- End wall of a robot's battery bay, and also the closed back of a plastic electrics box behind it.
- Datum: centre line (y to the left) and the floor panel's top.
- Side plates: inner faces at y ±105, M6 screws at heights 25, 106 and 202, 22 mm ahead of the wall's rear face.
- Box: foam seal with outer edge y ±97, heights 107 to 226. M5 screws at y ±85, heights 123 and 205. Its lid ends at 233.
- Bay walls start at y ±65 and rise to 245.
- Behind the wall: a circuit board on M3 at y 6.5 and 61.5, heights 119.5 and 210.5; two units on M4 at y -60 and -8, heights 152 and 208.
- Five sealed cables, 16 mm grommets: y -81 at 141, 163 and 185; y 81 at 150 and 180.
- Batteries may push with 250 N. Showers.
- 5 a year.

One sheet has to stop the batteries, tie the sides together and seal a box. I use 3 mm steel, laser-cut and folded. It is stiff enough to press evenly on foam and thick enough for pressed-in nuts.

A 36 mm flange on each side turns toward the batteries, which leaves the rear face flat for the seal. Each flange has three M6 nuts pressed in, so the side plates bolt on from outside.

The flanges end at height 217, but the seal goes up to 226. Above them the sheet therefore continues 97 mm each side of centre, up to the lid's top at 233. From there only the part behind the bay and its walls rises, to 245.

Board pillars and M4 nuts are pressed in too, so no loose nuts are needed on the battery side. The cable holes are plain 16 mm for sealing grommets. Powder coat follows the folding.

CAD program (CadQuery, mm):

```python
"""Rear bulkhead, drawn lying flat: x is to the left from the centre line, y is up with the floor panel's top at 295 (FLOOR_Z), z is ahead from the wall's rear face."""

import math
import cadquery as cq

CLEAR = {3: 3.4, 4: 4.5, 5: 5.5, 6: 6.6, 8: 9, 10: 11, 12: 12.2}
CLINCH = {4: (5.4, 7.9, 2), 6: (8.7, 11, 4)}  # self-clinching nuts: hole, body, height
BODY_Y = 105
SHEET = 3
BODY_TOP = 515
BAY_Y = 65
BAY_TOP = 540
FLOOR_Z = 295
BULKHEAD_FLANGE, BULKHEAD_SCREW, BULKHEAD_SCREWS = 36, 22, (320, 401, 497)
GROMMET_HOLE = 16
BULKHEAD_GROMMETS = [(-81, 436), (-81, 458), (-81, 480), (81, 445), (81, 475)]  # each seals on one cable
PILLAR_D = 4.2
CASE_TOP = 524
LID_T = 4
CASE_SCREWS = [(y, z) for y in (-85, 85) for z in (418, 500)]
WALL_SEAL = ((-97, 97), (402, 521))
BOARD, BOARD_AT, BOARD_INSET = (64, 100, 1.6), (34, 460), 4.5
CONTACTOR_AT, CONTACTOR_EARS, FUSE_AT, FUSE_EARS = (-34, 447), 26, (-34, 503), 26


def polar(radius, degrees, centre=(0, 0)):
    return centre[0] + radius * math.cos(math.radians(degrees)), centre[1] + radius * math.sin(math.radians(degrees))


def corners(size, inset, centre=(0, 0)):
    return [(centre[0] + i * (size[0] / 2 - inset), centre[1] + j * (size[1] / 2 - inset)) for i in (-1, 1) for j in (-1, 1)]


FLAT_Y = BODY_Y - 2 * SHEET
BULKHEAD_TOP, BAY_RIM, LID_TOP = BODY_TOP - 3, BAY_Y + SHEET, CASE_TOP + LID_T

BOARD_SCREWS = corners(BOARD, BOARD_INSET, BOARD_AT)
CONTACTOR_SCREWS = [(CONTACTOR_AT[0] + way * CONTACTOR_EARS, CONTACTOR_AT[1]) for way in (1, -1)]
FUSE_SCREWS = [(FUSE_AT[0] + way * FUSE_EARS, FUSE_AT[1]) for way in (1, -1)]

seal = WALL_SEAL[0][1]
low, high = FLOOR_Z + 4, BULKHEAD_TOP

# The flat wall, with its upper corners rounded
half = [(90, FLOOR_Z), (90, low), (FLAT_Y, low), (FLAT_Y, high), (seal, high), (seal, LID_TOP), (BAY_RIM, LID_TOP), (BAY_RIM, BAY_TOP)]
rounded = [(seal, LID_TOP), (BAY_RIM, BAY_TOP)]
wall = (
    cq.Workplane("XY")
    .polyline(half + [(-y, z) for y, z in half[::-1]])
    .close()
    .extrude(SHEET)
    .edges("|Z")
    .filter(lambda e: (round(abs(e.Center().x)), round(e.Center().y)) in rounded)
    .fillet(2)
)

# A flange folded up from each side of the flat; inside radius SHEET
bend = (FLAT_Y, 2 * SHEET)
flange = (
    cq.Workplane("XZ", origin=(0, low, 0))
    .moveTo(FLAT_Y, 0)
    .threePointArc(polar(2 * SHEET, -45, bend), (BODY_Y, 2 * SHEET))
    .lineTo(BODY_Y, BULKHEAD_FLANGE)
    .lineTo(BODY_Y - SHEET, BULKHEAD_FLANGE)
    .lineTo(BODY_Y - SHEET, 2 * SHEET)
    .threePointArc(polar(SHEET, -45, bend), (FLAT_Y, SHEET))
    .close()
    .extrude(low - high)
)

result = (
    wall.union(flange)
    .union(flange.mirror("YZ"))
    # holes from side to side, placed by (height, distance ahead of the rear face)
    .copyWorkplane(cq.Workplane("YZ", origin=(BODY_Y, 0, 0)))
    .pushPoints([(z, BULKHEAD_SCREW) for z in BULKHEAD_SCREWS])
    .hole(CLINCH[6][0])
    # holes through the wall
    .copyWorkplane(cq.Workplane("XY", origin=(0, 0, SHEET)))
    .pushPoints(BULKHEAD_GROMMETS)
    .hole(GROMMET_HOLE)
    .pushPoints(CASE_SCREWS)
    .hole(CLEAR[5])
    .pushPoints(BOARD_SCREWS)
    .hole(PILLAR_D)
    .pushPoints(CONTACTOR_SCREWS + FUSE_SCREWS)
    .hole(CLINCH[4][0])
)
```
